A leg exerciser's thigh length is set by a tube sliding in another. This part sits at the outer tube's mouth, guides the inner one and carries the lock and a pivot.

Datum: the lock knob's axis; distances run along the tubes, away from the hip.

- Inner tube: 12 mm, sliding by hand without rattle.
- Outer tube: 16 mm, beginning at 32 mm.
- Lock knob: M5 stud from the outside; opposite it, an M5 stop screw.
- Pivot for a short link: at 26 mm, outside, a brass stud with a 7 mm foot on a face 11.2 mm from the tubes' axis, held by an M4 screw.
- Load: 300 N along the tubes through the knob's tip; 80 N at the pivot.
- A cable passes close below: at most 10 mm above or below the axis.
- Disinfectant. 1,200 a year.

The main surfaces share the tubes' axis, so the collar is turned from 24 mm bar in mild steel, which welds to the outer tube. It is 47 mm long. The first 41 mm is a 12.3 mm bore, which gives the inner tube a long guide with 0.3 mm of play. The last 6 mm is opened to 16.1 mm to seat the outer tube.

A flat 11.2 mm from the axis takes the brass stud. On a 24 mm bar that flat is 8.6 mm wide, enough for the 7 mm foot. It leaves 5 mm of wall over the bore, which is tapped for both M4 screw and M5 knob. The M5 thread runs on through the opposite wall for the stop screw.

Top and bottom are milled to 19 mm overall, so the cable has its room. Flats and pivot thread are cut on the mill; the knob's thread follows in a jig. The collar is chromed after welding.

The model, in build123d:

```python
"""Thigh collar. Along z from the hip; the flat, with the brass pivot and the knob, faces +y."""

from build123d import *

OUTER_D = 16
BORE_D = 12.3
COLLAR_START, COLLAR_KNOB, COLLAR_PIVOT, COLLAR_SEAT, COLLAR_END, COLLAR_D, COLLAR_FLAT = 61, 70, 96, 102, 108, 24, 11.2
COLLAR_H = 19  # over the flats above and below, which leave the knee lead room at full extension
KNOB_THREAD = 5
BASE = (Align.CENTER, Align.CENTER, Align.MIN)


def turned(profile):
    """The solid of a half section of points (radius, z)."""
    with BuildPart() as p:
        with BuildSketch(Plane.XZ):
            Polygon(*profile, align=None)
        revolve(axis=Axis.Z)
    return p.part


def key_shape(size, grow=0.0):
    w, h = size[0] + 2 * grow, size[1] + 2 * grow
    with BuildSketch() as s:
        Circle(w / 2) if w == h else SlotOverall(w, h)
    return s.face()


def lengthwise(face, y0, y1):
    """A face drawn in (x, z), run along y."""
    return Solid.extrude(Plane.XZ.offset(-y0) * face, (0, y1 - y0, 0))


def cross_hole(point, d, y=0):
    return lengthwise(Pos(*point) * key_shape((d, d)), y - 15, y + 15)


r, bore, seat = COLLAR_D / 2, BORE_D / 2, OUTER_D / 2 + 0.05
with BuildPart() as p:
    add(turned([(bore, COLLAR_START), (r - 1, COLLAR_START), (r, COLLAR_START + 1), (r, COLLAR_END - 1), (r - 1, COLLAR_END), (seat, COLLAR_END), (seat, COLLAR_SEAT), (bore, COLLAR_SEAT)]))
    split(bisect_by=Plane.XZ.offset(-COLLAR_FLAT))
    Box(COLLAR_H, 2 * COLLAR_D, 2 * COLLAR_END, align=BASE, mode=Mode.INTERSECT)
    add(cross_hole((0, COLLAR_KNOB), KNOB_THREAD), mode=Mode.SUBTRACT)
    add(cross_hole((0, COLLAR_PIVOT), 4, 15), mode=Mode.SUBTRACT)

result = p.part
```
